Each of a racing quadcopter's four arms carries a motor that lifts 12 N, and one part must serve all four corners: 20,000 a year. Taking one corner with the frame's centre as datum and x and y along the body axes, the motor axis is at (74.25, 74.25); the motor has M3 holes on a 16 mm circle, lying along x and y, and a circlip below, which with a hollow skid spigot round it needs a 7 mm bore. Two plates clamp the root with M3 screws at (17, 17) and (4.2, 20), the upper plate ending 28.7 mm out along the arm; the neighbouring arms meet this one along both body axes. A 5.7 mm screw head at (10.6, 26) and a round-ended 15 × 3 mm strap slot centred at (15, 0), long side along y, must stay clear. A skid with a 7.7 mm barb snaps into the motor bore from below. Crashes are frequent.

I rout the arm from 5.5 mm phenolic laminate with the fibres along the shank. At 9.2 mm wide, the outer screw hole leaves 6 mm of section. Taking the full lever there, 12 N × 81 mm/(6 × 5.5²/6) gives 32 MPa, against roughly 100 MPa for the sheet. The tip still rises about 2 mm at full thrust, which is the price of this material.

The root is mitred to butt on both neighbours, so they share a side knock with the screws. It flares to take the second screw, and its flank clears the nearby screw head by 1 mm.

The motor gets three holes. The fourth place falls on the shank's edge, where the arm would have to grow to hold it. The groove for the skid's barb, 7.8 mm across and 2 mm wide, is at half thickness, so the arm works either way up and one outline fits every corner. A horn extends the motor pad on one side.

The model, in CadQuery:

```python
"""Arm, drawn along X from the frame's centre, with its lower face at Z = 0.

The points below are in the brief's body axes, those of the motor pad from the motor axis; body_axes turns them by 45 degrees.
"""

import math
import cadquery as cq

WHEELBASE = 210
ARM_ANGLE = 45
ARM_LENGTH = WHEELBASE / 2
MOTOR_XY = ARM_LENGTH * math.cos(math.radians(ARM_ANGLE))
ARM_T = 5.5
M3_CLEAR = 3.2
ARM_W = 9.2
SHANK = ARM_W / 2 / math.sin(math.radians(ARM_ANGLE))  # the shank's edges are y = x +- SHANK
MOTOR_CIRCLE = 16  # three of the four M3 holes of a 22xx motor base
MOTOR_BORE = 7
BORE_GROOVE_D, BORE_GROOVE_W = 7.8, 2  # halfway up the bore, for the skid's barb
MOTOR_HOLES = [(0, MOTOR_CIRCLE / 2), (MOTOR_CIRCLE / 2, 0), (0, -MOTOR_CIRCLE / 2)]
LOBE_REACH, LOBE_HALF, LOBE_CHAMFER, LOBE_ROOT = 11.6, 3.6, 2.2, 5.7
LOBES = [(LOBE_HALF - LOBE_CHAMFER, -LOBE_REACH), (LOBE_HALF, LOBE_CHAMFER - LOBE_REACH), (LOBE_HALF, -LOBE_ROOT), (LOBE_ROOT, -LOBE_HALF),
         (LOBE_REACH - LOBE_CHAMFER, -LOBE_HALF), (LOBE_REACH, LOBE_CHAMFER - LOBE_HALF)]
HORN = [(3.4, 5.9), (3.9, 13), (1.8, 15.2), (-3.9, 9.4), (-4, 5.8), (-7, 2.8), (-7, SHANK - 7)]
ROOT = [(13.5, 13.5 + SHANK), (6, 24), (1.5, 24), (0, 22.5), (0, 0), (SHANK, 0)]  # butts on both its neighbours, along the body axes
NUTS_AT = [(17, 17), (4.2, 20)]  # the root's two clamp screws, whose nuts sit in the upper plate
INSIDE_R = 1.5
OUTSIDE_R = 0.6


def routed(corners, inside, outside=OUTSIDE_R):
    """An outline through corners, anticlockwise, rounded for the cutter inside and eased outside."""
    points = [cq.Vector(*c) for c in corners]
    turns = [(b - a).cross(c - b).z for a, b, c in zip(points[-1:] + points, points, points[1:] + points[:1])]
    outline = cq.Wire.makePolygon(points, close=True)
    for radius, way in ((inside, -1), (outside, 1)):
        vertices = outline.Vertices()
        outline = outline.fillet2D(
            radius,
            [min(vertices, key=lambda v: (v.Center() - p).Length) for p, turn in zip(points, turns) if turn * way > 0],
        )
    return outline


pad = [(SHANK - LOBE_REACH, -LOBE_REACH), *LOBES, *[(x, -y) for x, y in LOBES[:2:-1]], *HORN]
body_axes = cq.Plane.XY().rotated((0, 0, -ARM_ANGLE))
outline = routed([*[(MOTOR_XY + x, MOTOR_XY + y) for x, y in pad], *ROOT], INSIDE_R)

arm = (
    cq.Workplane(body_axes)
    .add(outline.moved(body_axes.location))
    .toPending()
    .pushPoints([(MOTOR_XY, MOTOR_XY)])
    .circle(MOTOR_BORE / 2)
    .pushPoints([*[(MOTOR_XY + x, MOTOR_XY + y) for x, y in MOTOR_HOLES], *NUTS_AT])
    .circle(M3_CLEAR / 2)
    .extrude(ARM_T)
)
groove = cq.Workplane("XY", origin=(ARM_LENGTH, 0, ARM_T / 2)).cylinder(BORE_GROOVE_W, BORE_GROOVE_D / 2)

result = arm.cut(groove)
```
